- Terminal and distance piece at the top of a variable air capacitor; carries about 7 A rms at 13.56 MHz.
- Datum: rear face of the front frame, on the rotor axis.
- The frames' inner faces must stand 65 mm apart, set by this part alone.
- A spring contact 0.76 mm thick is clamped between the front frame and the bar.
- M3 × 12 screws pass through both 5 mm frames, 37 mm above the axis.
- Copper straps bolt on top with an M3 screw, 32.5 mm behind the datum. Some run out over the frames, whose tops are 41.5 mm above the axis.
- Rotor plates sweep a 30 mm radius below.
- Dry room air. Two per product, 600 a year.

Since this piece alone sets the frame distance, its ends are milled to length: 65 − 0.76 = 64.24 mm. Free-cutting brass takes the small threads well and conducts.

Square stock of 9.525 mm suits the height. Its top lies 41.76 mm above the axis, 0.26 mm over the frames, so straps leave it flat without touching them. Its underside clears the rotor by 2.2 mm.

Each end is tapped M3, 8 mm deep. The frame screws reach 6.2 mm in at the front and 7 mm at the rear. The strap's thread goes right through, which is easy to tap, and it crosses the bar well clear of the end holes.

The model, in FreeCAD:

```python
"""Rotor bar.

The origin is on the bar's own axis, 37 mm above the rotor axis, at the rear
face of the front frame. z points forward, y up.
"""

import FreeCAD as App
import Part
from FreeCAD import Vector

TAP_DEPTH = 8
FRAME_GAP = 65
LEAF_T = 0.76
BUS = 9.525

# Start point and drilling direction of each end tap
BUS_TAPS = [
    (Vector(0, 0, -LEAF_T), Vector(0, 0, -1)),
    (Vector(0, 0, -FRAME_GAP), Vector(0, 0, 1)),
]

bar = Part.makeBox(BUS, BUS, FRAME_GAP - LEAF_T, Vector(-BUS / 2, -BUS / 2, -FRAME_GAP))

for start, direction in BUS_TAPS:
    bar = bar.cut(Part.makeCylinder(1.5, TAP_DEPTH, start, direction))
    bar = bar.cut(Part.makeCylinder(1.25, TAP_DEPTH + 2, start, direction))

# Cross hole, right through along y
bar = bar.cut(Part.makeCylinder(1.5, 2 * BUS, Vector(0, -BUS, -FRAME_GAP / 2), Vector(0, 1, 0)))

result = bar
Part.show(result)
```
